Three toggle latches hold down a drone's plastic hood. Each has a wire loop that needs something on the deck to pull against. Datum: z up from the deck, x outward from a line 0.7 mm outside the notch in the hood's rim.

- Loop: 1.8 mm wire, 11.4 mm clear inside. When shut, the wire's axis is at x = 2.5, z = 12.25.
- Pull: 40 N, mostly upward.
- The loop must slip under by finger, and must not ride off while shut.
- Deck: 3 mm laminate, reaching to x = 15.9 over a width of 34 mm, open from below.
- Nothing may reach inward of x = 0: the three pieces also centre the hood as it comes down.
- Outdoors, handled at every battery change. Quantity: 450 a year.

A bent strip of 304 does this without a coating that the wire would wear through. The blank is laser-cut from 1.21 mm sheet and formed with 1.3 mm inside radii.

The upright is 7.5 mm wide, so the loop passes round it with nearly 2 mm a side. At the top it curls over by 140° and ends in a short straight lip. The wire seats in the 2.6 mm curl, and has to drop before it can come out. The upright's back is the flat that guides the hood's notch.

The lip ends just where a finger pushes the loop under, and square corners with raw laser-cut edges could cut it. So its two corners are rounded to 1 mm, and all the blank's edges are deburred to about 0.2 mm before it is formed.

The foot widens to 28 mm and takes two M3 screws, 18 mm apart and 9 mm from the back, with nuts under the deck. Two screws keep it square to the latch. The 40 N pull acts 6.5 mm inside the screw line, which bends the foot there at about 50 MPa, well inside the steel's yield.

The model, in CadQuery:

```python
"""Latch keeper."""

import math
import cadquery as cq

CLEAR = {3: 3.4, 4: 4.5, 5: 5.5}  # ISO 273, medium
LEG_LEAN = 24
STRUT_L = 291
CAP_D = 24
SOCKET_FLOOR = 14
TEE_FLOOR = 10
LEG_L = SOCKET_FLOOR + STRUT_L + TEE_FLOOR
PLATE_T, PLATE_GAP = 3, 38
FRAME_Z = CAP_D / 2 + LEG_L * math.cos(math.radians(LEG_LEAN))
BAY_Z = FRAME_Z + PLATE_T
DECK_Z = BAY_Z + PLATE_GAP + PLATE_T
CANOPY_FLAT = 172
CANOPY_DRAFT = 6.5
GASKET_T = 5
GASKET_SQUEEZE = 1.6
CANOPY_Z = DECK_Z + GASKET_T - GASKET_SQUEEZE
TOGGLE_Z = 22  # where the latch sits on the hood's wall, above the rim's underside
BAIL_D = 1.8
BAIL_X = 14.1
BAIL_Z = 3.6
KEEPER_T, KEEPER_R, KEEPER_HOOK, KEEPER_TONGUE = 1.21, 1.3, 140, 7.5
KEEPER_FOOT, KEEPER_W, KEEPER_HOLE = (4, 14), 28, (9, 9)
PACKER_T = 4

PACKER_AT = cq.Location(
    (CANOPY_FLAT - TOGGLE_Z * math.tan(math.radians(CANOPY_DRAFT)), 0, TOGGLE_Z),
    (0, 90 - CANOPY_DRAFT, 0),
)
TOGGLE_AT = PACKER_AT * cq.Location((0, 0, PACKER_T))
BAIL_AT = (TOGGLE_AT * cq.Location((BAIL_X, 0, BAIL_Z))).toTuple()[0]
KEEPER_H = CANOPY_Z - DECK_Z + BAIL_AT[2] + BAIL_D / 2 - KEEPER_R
KEEPER_TIP = 1.3  # the straight end of the hook
LIP_CORNER = 1  # fingers touch the lip; all edges are also deburred to about 0.2, which is left undrawn

bend = KEEPER_R + KEEPER_T / 2
rest = math.radians(180 - KEEPER_HOOK)
hook_end = (
    KEEPER_R + KEEPER_T + bend * math.cos(rest),
    KEEPER_H + bend * math.sin(rest),
)
lip_end = (
    hook_end[0] + KEEPER_TIP * math.sin(rest),
    hook_end[1] - KEEPER_TIP * math.cos(rest),
)

middle = (
    cq.Workplane("XZ")
    .moveTo(KEEPER_FOOT[0], KEEPER_T / 2)
    .lineTo(KEEPER_R + KEEPER_T, KEEPER_T / 2)
    .tangentArcPoint((KEEPER_T / 2, KEEPER_T / 2 + bend), relative=False)
    .lineTo(KEEPER_T / 2, KEEPER_H)
    .tangentArcPoint(hook_end, relative=False)
    .lineTo(*lip_end)
)
tongue = (
    cq.Workplane("YZ", origin=(KEEPER_FOOT[0], 0, KEEPER_T / 2))
    .rect(KEEPER_TONGUE, KEEPER_T)
    .sweep(middle)
    .faces(cq.selectors.NearestToPointSelector((lip_end[0], 0, lip_end[1])))
    .edges("not |Y")
    .fillet(LIP_CORNER)
)

foot = (
    cq.Workplane("XY", origin=(KEEPER_FOOT[0], 0, 0))
    .box(KEEPER_FOOT[1] - KEEPER_FOOT[0], KEEPER_W, KEEPER_T, centered=(False, True, False))
    .edges("|Z")
    .fillet(2)
    .faces(">Z")
    .workplane(origin=(0, 0, 0))
    .pushPoints([(KEEPER_HOLE[0], side * KEEPER_HOLE[1]) for side in (-1, 1)])
    .hole(CLEAR[3])
)

result = tongue.union(foot)
```
